Needed: the socket half of a 60 A blind-mating connector between two stacked battery units. Three go into each product, 150,000 a year.

Heights are measured down from the insulator's top face.
- The insulator's bore is 8.05 mm at the top and narrows by 0.5° a side. It ends at 17.5 mm on a lip with a 6.4 mm hole.
- A round pin of 6 mm comes up through that hole. Contact must not depend on the pin being sprung.
- Above the top face, an M5 ring lug 0.8 mm thick is clamped by a 1.2 mm spring washer and a 4.7 mm nut.
- The contact must not sink when the pin is withdrawn.
- Damp air reaches it from below.

The pin is rigid, so the spring has to be in the socket. Two crossed slits, 0.8 mm wide and 11 mm deep, part the barrel into four tines. They grip on a 5.85 mm band near their tips; behind it the bore is relieved to 6.2 mm, so the pin touches where the tines are most flexible. Each opens by 0.075 mm. With I = 0.20 mm⁴, a length of 9.5 mm and 128 GPa, 3EIδ/L³ gives about 7 N a tine.

Soft copper would lose that grip. CuCr1Zr conducts nearly as well and stays springy when warm. Silver plating keeps the contact resistance low.

The barrel is 7.4 mm across, and even at the bore's narrow end, 7.7 mm, the tines can open. It ends 17.3 mm down, just short of the lip. An 11 mm collar stops it from sinking, and a knurled band under it keeps it from turning when the nut is tightened. A band of 8.06 mm, just wedged in the taper, would bite at most 0.05 mm into the wall, too little for that. So the knurl is 8.6 mm across and bites about 0.3 mm, and the contact is pressed in hot: 3 N m on the nut then shear the plastic round the band with about 5 MPa. Epoxy under the collar closes the knurl's grooves to the damp air. The M5 stud stands 10 mm above the collar; lug, washer and nut need 6.7 mm. All of it is turned from one bar, then slit.

CAD program (build123d, mm):

```python
"""Power contact. Four tines press on a 6 pin with 7 N each; the stud is M5, and the collar seats at z = 0."""

import math
from build123d import *

POWER_SOCKET = [(3.7, -17.3), (3.7, -6), (4.3, -5), (4.3, 0), (5.5, 0)]  # radius and z, from the mouth over the knurled band to the collar; the band is drawn across its ridges, which melt 0.3 deep into the bore
POWER_TAIL = [(5.5, 2), (2.5, 2), (2.5, 11.5), (2, 12)]
POWER_BORE = (5.6, 14.3)
POWER_SLIT = (0.8, 11)
POWER_GRIP = [(5.85, 0.4), (5.85, 2.5), (6.2, 3.3), (6.2, 14)]  # diameter and depth: the tines grip the pin near their tips
UP = (Align.CENTER, Align.CENTER, Align.MIN)


def tan(degrees):
    return math.tan(math.radians(degrees))


def outline(plane, corners, inset=0.0):
    """The face within corners (u, v, radius), moved inward by inset."""
    if sum(a[0] * b[1] - a[1] * b[0] for a, b in zip(corners, corners[1:] + corners[:1])) < 0:
        corners = corners[::-1]
    points, turns, edges = [Vector(c[0], c[1]) for c in corners], [], []
    for k, corner in enumerate(corners):
        a, b = (points[k] - points[k - 1]).normalized(), (points[(k + 1) % len(points)] - points[k]).normalized()
        half = math.atan2(a.cross(b).Z, a.dot(b)) / 2
        way, inward = math.copysign(1, half), Vector(-(a + b).Y, (a + b).X).normalized()
        tip = points[k] + inward * (inset / math.cos(half))
        r = max(corner[2] - way * inset, 0.3) if any(corner[2:]) else 0
        reach = r * abs(math.tan(half))
        turns.append((tip - a * reach, tip + inward * (way * r * (1 / math.cos(half) - 1)), tip + b * reach, r))
    for k, (start, middle, end, r) in enumerate(turns):
        if (start - turns[k - 1][2]).length > 1e-6:
            edges.append(Edge.make_line(turns[k - 1][2], start))
        if r:
            edges.append(Edge.make_three_point_arc(start, middle, end))
    return plane * Face(Wire(edges))


def turned(profile, mode=Mode.ADD):
    """Revolves (radius, z, corner radius) about z."""
    revolve(outline(Plane.XZ, profile), Axis.Z, mode=mode)


def socket_contact(socket, tail, d, depth):
    """Drilled from its mouth, which has a lead-in of a tenth of the bore."""
    tip = socket[0][1]
    turned([(0, tip + depth + d / 2 * tan(20)), (d / 2, tip + depth), (d / 2, tip + d / 10), (0.6 * d, tip), *socket, *tail, (0, tail[-1][1])])


tip = POWER_SOCKET[0][1]
with BuildPart() as contact:
    socket_contact(POWER_SOCKET, POWER_TAIL, *POWER_BORE)
    turned([(0, tip), *[(d / 2, tip + depth) for d, depth in POWER_GRIP], (0, tip + POWER_GRIP[-1][1])], Mode.SUBTRACT)
    with Locations(*[Location((0, 0, tip), (0, 0, turn)) for turn in (0, 90)]):
        Box(POWER_SLIT[0], 10, POWER_SLIT[1], align=UP, mode=Mode.SUBTRACT)

result = contact.part
```
